Design the open-topped body of a small indoor tracked robot, 50 a year, which holds the running gear and electrics and keeps its underside at least 20 mm above the floor. From the middle of the footprint at floor level, the axles lie at x = ±120.5, z = 59 and the tracks' inner edges at y = ±95.5; the left front (-x, -y) and right rear wheels are driven by gearmotors 32 across and 105 long, inside the body, each held by four M3 screws on a 26 circle round the 22 mm spigot of a bearing housing, which stands on the wall's outer face, while the other two wheels turn on M8 axles that slide 10 mm inward and 6 outward, each with an M5 stud 44.5 nearer the middle. The floor takes M3 screws at (±84, ±60) and M4 at (±90, ±79), the rear wall a 19.2 x 22 snap-in switch at y = -42, z = 54, and the front wall an M12 socket at y = 42, z = 54; each wheel loads its wall with 33 N, 35 mm outside it.

Every interface is a hole in a flat wall or floor, so one folded sheet does the whole job: 5052, 2.5 mm thick, laser cut and bent up on four sides. There is no tooling to pay for at 50 a year.

At 178 mm wide the body leaves 6.5 mm to each track, and its 173 mm inside width takes a 105 mm motor crosswise. With the underside at 26 mm, the 61 mm walls reach 87, above the motors' tops at 75.

Bends have a 2.5 mm inside radius, with reliefs at the corners so that the sheet doesn't tear. The four seams close to a narrow gap and stay unwelded. The M4 floor holes end 2.75 mm from where the side bends start; 2.5 mm sheet wants about 5 mm there, or bending pulls the holes oval. So the laser only marks the centres of these four on the underside, and they are drilled to 4.5 mm from below after bending, where no wall is in the drill's way. The model shows the finished tub and has them in its floor; the flat pattern for the laser leaves them out.

Each motor opening is a 22.4 mm hole crossed by two slots, which pass the spigot and all four screws in one cut. The idler slots give the full 16 mm of travel. Between the wheels the side walls dip by 8 mm.

The model, in build123d:

```python
"""Tub. Its underside is z = 0, which lies TUB_Z above floor level."""

from build123d import *

UP = (Align.CENTER, Align.CENTER, Align.MIN)
BOTH = (1, -1)
M3_CLEAR = 3.4
M4_CLEAR = 4.5
M8_CLEAR = 8.4
WHEELBASE = 241
WHEEL_D = 104
BAND_T = 4
LUG_H = 3
AXLE_Z = WHEEL_D / 2 + BAND_T + LUG_H
SPIGOT_D = 22
MOTOR_PCD = 26
TUB_L, TUB_W, TUB_H, TUB_T, TUB_Z = 305, 178, 61, 2.5, 26
TUB_WAIST_H, TUB_WAIST_X, TUB_RAMP_X = 53, 96, 108
TUB_RELIEF, TUB_SEAM = 1, 0.2
TUB_PILOT_HOLE, TENSION_STUD_D = SPIGOT_D + 0.4, 5
WALL_OUT = TUB_W / 2
WALL_IN = TUB_W / 2 - TUB_T
TENSION_IN, TENSION_OUT, TENSION_STUD_X = 10, 6, 44.5
SWITCH_Y, JACK_Y, PANEL_Z, SWITCH_CUTOUT, JACK_HOLE = -42, 42, 54, (19.2, 22), 12.3
TRAY_SCREWS = [(84 * a, 60 * b) for a in BOTH for b in BOTH]
POSTS = [(90 * a, 79 * b) for a in BOTH for b in BOTH]


def motor_cutout():
    """The wall's hole for a bearing housing's spigot, notched for the gearbox's four screws."""
    with BuildSketch() as sketch:
        Circle(TUB_PILOT_HOLE / 2)
        with PolarLocations(0, 2, 45, 180):
            SlotCenterToCenter(MOTOR_PCD, M3_CLEAR)
    return sketch.sketch


outside_r, axle_h = 2 * TUB_T, AXLE_Z - TUB_Z
relief, cutout = outside_r + TUB_RELIEF, motor_cutout()
with BuildPart() as tub:
    Box(TUB_L, TUB_W, TUB_H, align=UP)
    fillet(tub.edges().group_by(Axis.Z)[0], outside_r)
    with BuildPart(Plane.XY.offset(TUB_T), mode=Mode.SUBTRACT) as room:
        Box(TUB_L - 2 * TUB_T, 2 * WALL_IN, TUB_H, align=UP)
        fillet(room.edges().group_by(Axis.Z)[0], TUB_T)
    with GridLocations(TUB_L, TUB_W, 2, 2):  # bend reliefs
        Box(2 * relief, 2 * relief, relief, align=UP, mode=Mode.SUBTRACT)
    with GridLocations(TUB_L, 2 * WALL_IN - TUB_SEAM, 2, 2):
        Box(2 * relief, TUB_SEAM, TUB_H, align=UP, mode=Mode.SUBTRACT)
    with BuildSketch(Plane.XZ):
        Polygon((-TUB_WAIST_X, TUB_WAIST_H), (TUB_WAIST_X, TUB_WAIST_H), (TUB_RAMP_X, TUB_H), (-TUB_RAMP_X, TUB_H), align=None)
    extrude(amount=TUB_W, both=True, mode=Mode.SUBTRACT)
    with BuildSketch(*[Plane((0, b * WALL_OUT, axle_h), x_dir=(-b, 0, 0), z_dir=(0, b, 0)) for b in BOTH]):
        with Locations((-WHEELBASE / 2, 0)):  # motor face
            add(cutout)
        with Locations((WHEELBASE / 2 + (TENSION_OUT - TENSION_IN) / 2, 0)):  # idler slot
            SlotCenterToCenter(TENSION_IN + TENSION_OUT, M8_CLEAR)
        with Locations((WHEELBASE / 2 - TENSION_STUD_X, 0)):
            Circle(TENSION_STUD_D / 2)
    extrude(amount=-TUB_T, mode=Mode.SUBTRACT)
    with BuildSketch(Plane.YZ.offset(-TUB_L / 2)):  # charging socket
        with Locations((JACK_Y, PANEL_Z - TUB_Z)):
            Circle(JACK_HOLE / 2)
    extrude(amount=TUB_T, mode=Mode.SUBTRACT)
    with BuildSketch(Plane.YZ.offset(TUB_L / 2)):  # main switch
        with Locations((SWITCH_Y, PANEL_Z - TUB_Z)):
            Rectangle(*SWITCH_CUTOUT, rotation=90)
    extrude(amount=-TUB_T, mode=Mode.SUBTRACT)
    with BuildSketch():  # floor holes
        with Locations(*POSTS):  # drilled after bending, not laser cut
            Circle(M4_CLEAR / 2)
        with Locations(*TRAY_SCREWS):
            Circle(M3_CLEAR / 2)
    extrude(amount=TUB_T, mode=Mode.SUBTRACT)

result = tub.part
```
